- Needed: the outward half of the left leg of a toy astronaut who sits astride a small flying bike. 50,000 a year.
- Datum: craft centre plane x 0, ground z 0, nose toward -y, mm.
- Pose: hip at (y 34, z 68.5), knee forward near (-8, 57), boot near (8, 27), clear of the ground.
- Inner half: glued on the plane x = 31.3 - 0.23y - 0.14z. Its 1.3 pegs run along x, 1.6 long, at (-3, 57.5) and (11, 28).
- Shared outline on the plane: thigh about 16 deep, shin 9 wide, boot 7 high.
- Hip: the torso's screw face is at x 10.5. A 1.7 x 10 screw with a 3.2 head enters from outside; give it at least 4 of thread.
- Nothing stands close on the outer side, and this is the side people see.
- Weight matters, because it flies.

As the outer side is free, this half carries the leg's bulk: it stands 8 mm out from the joint at the thigh and about 5 mm at the ankle and boot. Hip and toe end in domes.

It is an ABS shell, 1 mm thick, so even the full thigh stays light. Moulding it against the slanted joint plane lets the whole inside come off one core.

At the hip the joint lies at x 13.9. The screw's head sits in a 3.6 mm pocket at x 15.4, which puts the tip at x 5.4, so the screw goes 5.1 mm into the torso. The first 1 mm of its point is too thin to bite in the torso's 1.3 mm pilot hole, which leaves 4.1 mm of thread, 3.7 mm of it at full depth: just enough. A post round the pocket passes the clamping force on to the inner half.

The peg holes, at knee and boot, are far apart, which keeps the long outline aligned. They are 1.5 mm across at the joint, a little larger than the pegs, so that the joint closes on its glue, and they narrow to 1.4 mm at the bottom, so that the core's pins draw out.

The pegs need holes only 2 mm deep. Beyond such holes a 3.5 mm post would be solid on a 1 mm skin, and would leave a sink mark on the side people see. So the holes run on to 6.3 mm deep at the knee and 4 mm at the boot, which leaves about 1 mm of plastic over them. The posts are only about 2.6 mm across, which leaves about 0.6 mm round the holes, as a post wall as thick as the skin would still sink.

The part in CadQuery (millimetres):

```python
"""Left leg outer."""

import math
from itertools import accumulate
import cadquery as cq

WALL = 0.9  # round the screw's pocket; this shell's own wall is LIMB_WALL
DRAFT = 1
BORE_DRAFT = 0.6
BIG_CLEAR = 1.9
BIG_POCKET = 3.6
SEAT_Z = 61
LIMB_WALL = 1
SHELL_DRAFT = 3
HIP, HIP_X = (34, 68.5), 10.5
PEG_D = 1.3
HOLE_POST_D = 2.5  # round a peg's hole: slim, to leave no sink mark outside
HOLE_DEPTHS = (6.3, 4)  # the leg's run on to about 1 mm from the outside
LEG = [(33.5, 60.5, 33.5, 76, 7.2), (21, 58.4, 17.5, 74.2, 8), (10.5, 57.1, 5.5, 69.6, 8), (5.4, 55.8, -4.5, 65, 7.7), (4.1, 54.7, -10, 60, 7.5), (4.2, 53.2, -10.2, 53.6, 7.2), (7.2, 48.6, -4.6, 46, 6.8), (11, 40.5, 2.4, 38.8, 5.8),
       (14, 33, 6.6, 33.6, 5), (17.6, 26.5, 7, 32.2, 5), (15.5, 23.4, 6.2, 31.4, 5.2), (7.5, 23.6, 4.4, 31, 5.4), (3, 23.8, 2.4, 30.9, 5.4), (0, 24, 0, 30.6, 5.3)]
LEG_DOMES, LEG_PLANE, LEG_PEGS = (7.5, 5.5), (31.3, -0.23, -0.14), [(-3, 57.5), (11, 28)]  # the plane: x = a + b y + c z


def slope(angle):
    return math.tan(math.radians(angle))


def post(spot, d, root, tip, draft=DRAFT):
    """A round boss or core pin along x through the point y, z, d across at its tip and widening to its root."""
    high = abs(tip - root)
    return cq.Solid.makeCone(d / 2 + high * slope(draft), d / 2, high, cq.Vector(root, *spot), cq.Vector(tip - root, 0, 0))


def eased(rows, step, span):
    """Rows at even steps, on curves that pass through the given ones without overshooting; span gives the distance between two."""
    gaps = [span(a, b) for a, b in zip(rows, rows[1:])]
    rates = [[(v - u) / h for u, v in zip(a, b)] for a, b, h in zip(rows, rows[1:], gaps)]
    turns = [rates[0], *([2 * p * q / (p + q) if p * q > 0 else 0 for p, q in zip(a, b)] for a, b in zip(rates, rates[1:])), rates[-1]]
    marks, count, out = [0, *accumulate(gaps)], round(sum(gaps) / step), []
    for i in range(count + 1):
        s = marks[-1] * i / count
        k = min(sum(m <= s for m in marks) - 1, len(gaps) - 1)
        t, h = (s - marks[k]) / gaps[k], gaps[k]
        out.append([(1 + 2 * t) * (1 - t) ** 2 * a + t * (1 - t) ** 2 * h * p + t * t * (3 - 2 * t) * b + t * t * (t - 1) * h * q
                    for a, b, p, q in zip(rows[k], rows[k + 1], turns[k], turns[k + 1])])
    return out


def level(y, z):
    return LEG_PLANE[0] + LEG_PLANE[1] * y + LEG_PLANE[2] * z


def dome(rung, toward, depth):
    """Rungs that round off the end of a limb."""
    middle = cq.Vector((rung[0] + rung[2]) / 2, (rung[1] + rung[3]) / 2)
    half = cq.Vector((rung[0] - rung[2]) / 2, (rung[1] - rung[3]) / 2)
    out = cq.Vector(half.y, -half.x).normalized()
    out = out * math.copysign(1, out.dot(middle - cq.Vector((toward[0] + toward[2]) / 2, (toward[1] + toward[3]) / 2)))
    rungs = []
    for angle in (16, 32, 47, 61, 73, 83):
        size = math.cos(math.radians(angle))
        at = middle + out * (depth * math.sin(math.radians(angle)))
        one, other = at + half * size, at - half * size
        rungs.append([one.x, one.y, other.x, other.y, rung[4] * size])
    return rungs


def sculpted(inset, full=2.2):
    """A smooth half body that rises from its rungs on a parting plane, inset from the outside. It runs on a little past that plane."""
    rungs = eased(LEG, 2.2, lambda a, b: max(math.dist(a[:2], b[:2]), math.dist(a[2:4], b[2:4])))
    if inset:
        inner = []
        for k, rung in enumerate(rungs):
            before, after = rungs[max(k - 1, 0)], rungs[min(k + 1, len(rungs) - 1)]
            one, other = cq.Vector(*rung[:2]), cq.Vector(*rung[2:4])
            inward = (other - one).normalized()
            runs = [cq.Vector(after[i] - before[i], after[i + 1] - before[i + 1]) for i in (0, 2)]
            steps = [inset / max(abs(run.normalized().cross(inward).z), 0.7) for run in runs]
            rise = (after[4] - before[4]) / ((runs[0] + runs[1]).Length / 2)
            one, other = one + inward * steps[0], other - inward * steps[1]
            inner.append([one.x, one.y, other.x, other.y, rung[4] - inset * math.hypot(1, rise)])
        rungs = inner
    start = dome(rungs[0], rungs[1], LEG_DOMES[0] - inset)
    end = dome(rungs[-1], rungs[-2], LEG_DOMES[1] - inset)
    sections = []
    for y0, z0, y1, z1, crown in [*start[::-1], *rungs, *end]:
        points = []
        for k in range(-1, 12):
            turn = math.pi * min(max(k, 0), 10) / 10
            high = abs(math.sin(turn)) ** (2 / full) if 0 <= k <= 10 else -0.25
            u = math.copysign(abs(math.cos(turn)) ** (2 / full), math.cos(turn)) * (1 - high * slope(SHELL_DRAFT) * 2)
            y, z = (y0 + y1 + u * (y0 - y1)) / 2, (z0 + z1 + u * (z0 - z1)) / 2
            points.append(cq.Vector(level(y, z) + crown * high, y, z))
        arch = cq.Edge.makeSpline(points, parameters=[-0.75, *range(11), 10.75])
        sections.append(cq.Wire.assembleEdges([arch, cq.Edge.makeLine(points[-1], points[0])]))
    return cq.Solid.makeLoft(sections)


# Where the head of the limb's screw bears.
limb_seat = round(level(*HIP) + 1.5, 1)

# What stands inside the limb's shell
inside = [post(spot, d, level(*spot) + 10, level(*spot) - 3, BORE_DRAFT)
          for spot, d in [*((peg, HOLE_POST_D) for peg in LEG_PEGS), (HIP, BIG_POCKET + 2 * WALL)]]
limb_room = cq.Workplane(obj=sculpted(LIMB_WALL).cut(*inside))

# All that lies on the inner side of the parting plane
beyond = (
    cq.Workplane(cq.Plane(origin=(level(0, SEAT_Z), 0, SEAT_Z), normal=(-1, LEG_PLANE[1], LEG_PLANE[2])))
    .rect(300, 300)
    .extrude(60)
)

# The holes from outside and from inside
screw_hole = cq.Workplane("YZ", origin=(HIP_X - 2, *HIP)).circle(BIG_CLEAR / 2).extrude(14)
screw_pocket = post(HIP, BIG_POCKET, HIP_X + 14, limb_seat)
inner_holes = [post(spot, PEG_D + 0.1, level(*spot) - 2, level(*spot) + deep, BORE_DRAFT)
               for spot, deep in zip(LEG_PEGS, HOLE_DEPTHS)]

shell = cq.Workplane(obj=sculpted(0)).cut(limb_room, clean=False).cut(beyond, clean=False)
for hole in [screw_hole, screw_pocket, *inner_holes]:
    shell = shell.cut(hole, clean=False)

result = shell
```
